Two of these hold the landing legs of a 6.3 kg quadcopter under its body plate; the yearly need is 1,000.

Datum: the point where the leg's axis meets the plate's underside.
- The plate offers four M3 screws from above on a 27 mm square around the datum. It is 2 mm thick, and the screws are 8 mm long.
- The leg is a tube, 16 mm outside and 14 mm inside, leaning outward 17 degrees from the vertical. Its end lies 4 mm down its axis.
- A brace holds the leg again about 96 mm further down.
- A hard landing, at three times the weight, brings about 90 N along the leg and 60 N across it.
- The leg must come out for replacement with a hex key.
- The near side of a payload rail is 26.5 mm inboard.

Expect grass, dust and knocks.

The tilted flange, round cup and nut seat would need several set-ups to machine. At 1,000 a year I mould them in one piece, in PA6 with 30% glass, with 1 degree of draft on the main faces.

The flange is 4 mm thick and tilted 17 degrees to the cup. Four threaded inserts, knurled a little larger than their 4 mm holes and melted in, take the M3 screws, as nylon threads would wear.

The cup is 21 mm long and about 21.5 mm outside. Its bore is moulded undersize and then cut to 16.05 mm, because a drafted bore would grip the leg at one end only. The leg's end bears on a ledge around a 14 mm hole: 90 N over 47 mm² is 1.9 MPa.

A 2 mm slit on the inboard side lets an M2.5 screw pinch the cup. Its nut lies in a slot and cannot turn. The ears reach 18 mm from the leg's axis, short of the rail. A rib on the outer side stiffens cup and flange against the sideways load.

CAD program (CadQuery, mm):

```python
"""Leg socket."""

from math import cos, radians, sin, tan
import cadquery as cq

M25_CLEAR = 2.7
GRIP_PLAY = 0.05  # of a tube in its clamp before the screws are drawn up
DRAFT = 1
LEG_D = 16
LEG_LEAN = 17
LEG_SCREWS = 27
LEG_TOP_DOWN = 4
LEG_FLANGE, LEG_FLANGE_T, LEG_CUP_D, LEG_CUP_L, LEG_CUP_PORT = 35, 4, 21.5, 21, 14
LEG_RIB_T, LEG_EAR, LEG_PINCH, LEG_SLIT, LEG_WEB, INSERT_D = 2.5, (12, 19), (13.8, 16.5), 2, 2, 4
LEG_FLANGE_IN, LEG_NUT_SLOT = 1.4, (5.1, 2)  # the flange's extra width round its inner inserts, and the slot that holds the pinch nut
LEG_LEAD, LEG_RIM = 0.6, 1  # the lead-in of socket and brace, and the chamfer round the socket's mouth


# a level plane, seen from the leg
LEVEL = cq.Plane(origin=(0, 0, 0), xDir=(1, 0, 0), normal=(0, sin(radians(LEG_LEAN)), cos(radians(LEG_LEAN))))


def drafted_block(centre, width, depth, height, draft):
    """A block that widens by its draft from its first face, centred there, to its last."""
    grow = 2 * abs(height) * tan(radians(draft))
    return (
        cq.Workplane("XY", origin=centre)
        .rect(width, depth)
        .workplane(offset=height)
        .rect(width + grow, depth + grow)
        .loft()
    )


def drafted_round(z, radius, height, draft):
    """A round piece about the leg's axis that widens upward by its draft."""
    return (
        cq.Workplane("XY", origin=(0, 0, z))
        .circle(radius)
        .workplane(offset=height)
        .circle(radius + height * tan(radians(draft)))
        .loft()
    )


def level_side(offset, height):
    """All that lies above (or, with a negative height, below) a level plane."""
    return cq.Workplane(LEVEL).workplane(offset=offset).rect(100, 100).extrude(height)


def tube_seat(d, mouth, depth, lead):
    """A clamp's bore for a tube, upward from its mouth, with a lead-in."""
    bore = d + GRIP_PLAY
    return (
        cq.Workplane("XZ")
        .polyline([
            (0, mouth),
            (bore / 2 + lead, mouth),
            (bore / 2, mouth + lead),
            (bore / 2, mouth + depth),
            (0, mouth + depth),
        ])
        .close()
        .revolve(360, (0, 0, 0), (0, 1, 0))
    )


def leg_socket_moulding():
    """A flanged cup under the bottom plate, slit on its inner side; z = 0 is where the leg's axis meets the plate, z runs up the leg, and +y is outboard."""
    (ear_w, ear_out), (nut_w, nut_depth) = LEG_EAR, LEG_NUT_SLOT

    # flange
    width = LEG_FLANGE - 0.3
    depth = LEG_FLANGE * cos(radians(LEG_LEAN)) + 0.6 + LEG_FLANGE_IN
    grow = 20 * tan(radians(DRAFT))
    low = cq.Sketch().rect(width, depth).vertices().fillet(3)
    high = cq.Sketch().rect(width + 2 * grow, depth + 2 * grow).vertices().fillet(3 + grow)
    flange = (
        cq.Workplane("XY", origin=(0, 0.6 - LEG_FLANGE_IN / 2, -10))
        .placeSketch(low, high.moved(cq.Location(cq.Vector(0, 0, 20))))
        .loft()
        .cut(level_side(-LEG_FLANGE_T, -50))
    )

    # cup and ear
    cup = drafted_round(-LEG_CUP_L, LEG_CUP_D / 2 - 0.2, LEG_CUP_L + 6, DRAFT).faces("<Z").edges().chamfer(LEG_RIM)
    ear = drafted_block((0, -(ear_out - 1) / 2, -LEG_CUP_L), ear_w, ear_out - 1, LEG_CUP_L + 3, DRAFT / 2)

    # pinch nut's slot, open downward
    nut = (
        cq.Workplane("YZ", origin=(ear_w / 2 - nut_depth, -LEG_PINCH[0], -LEG_PINCH[1]))
        .transformed(rotate=(0, 0, 30))
        .polygon(6, nut_w / cos(radians(30)))
        .extrude(2 * nut_depth)
    )
    nut_way = drafted_block(
        (ear_w / 2, -LEG_PINCH[0], nut_w / 2 * tan(radians(30)) - LEG_PINCH[1]),
        2 * nut_depth, nut_w, -LEG_CUP_L / 2, DRAFT / 2,
    )

    # outboard rib
    rib_low, rib_high = LEG_CUP_D / 2, LEG_FLANGE / 2 - 1
    rib = (
        cq.Workplane("XY", origin=(0, 0, 2 - LEG_CUP_L))
        .center(0, rib_low / 2)
        .rect(LEG_RIB_T - 0.6, rib_low)
        .workplane(offset=LEG_CUP_L - 9)
        .center(0, (rib_high - rib_low) / 2)
        .rect(LEG_RIB_T, rib_high)
        .loft()
    )

    port = drafted_round(-LEG_TOP_DOWN, LEG_CUP_PORT / 2, 10, DRAFT)
    slit = drafted_block(
        (0, -LEG_CUP_PORT / 2 - 0.5 - LEG_FLANGE / 4, LEG_TOP_DOWN),
        LEG_SLIT, LEG_FLANGE / 2, -2 * LEG_CUP_L, DRAFT * 0.6,
    ).cut(level_side(-LEG_WEB, 50))

    return (
        flange.union(cup)
        .union(ear)
        .cut(nut)
        .cut(nut_way)
        .union(rib)
        .cut(level_side(0, 50))
        .cut(port)
        .cut(slit)
    )


inserts = (
    cq.Workplane(LEVEL)
    .rarray(LEG_SCREWS, LEG_SCREWS, 2, 2)
    .circle(INSERT_D / 2)
    .extrude(-LEG_FLANGE_T)
)
pinch = (
    cq.Workplane("YZ", origin=(0, -LEG_PINCH[0], -LEG_PINCH[1]))
    .circle(M25_CLEAR / 2)
    .extrude(LEG_FLANGE / 2, both=True)
)

result = (
    leg_socket_moulding()
    .cut(tube_seat(LEG_D, -LEG_CUP_L, LEG_CUP_L - LEG_TOP_DOWN, LEG_LEAD))
    .cut(inserts)
    .cut(pinch)
)
```
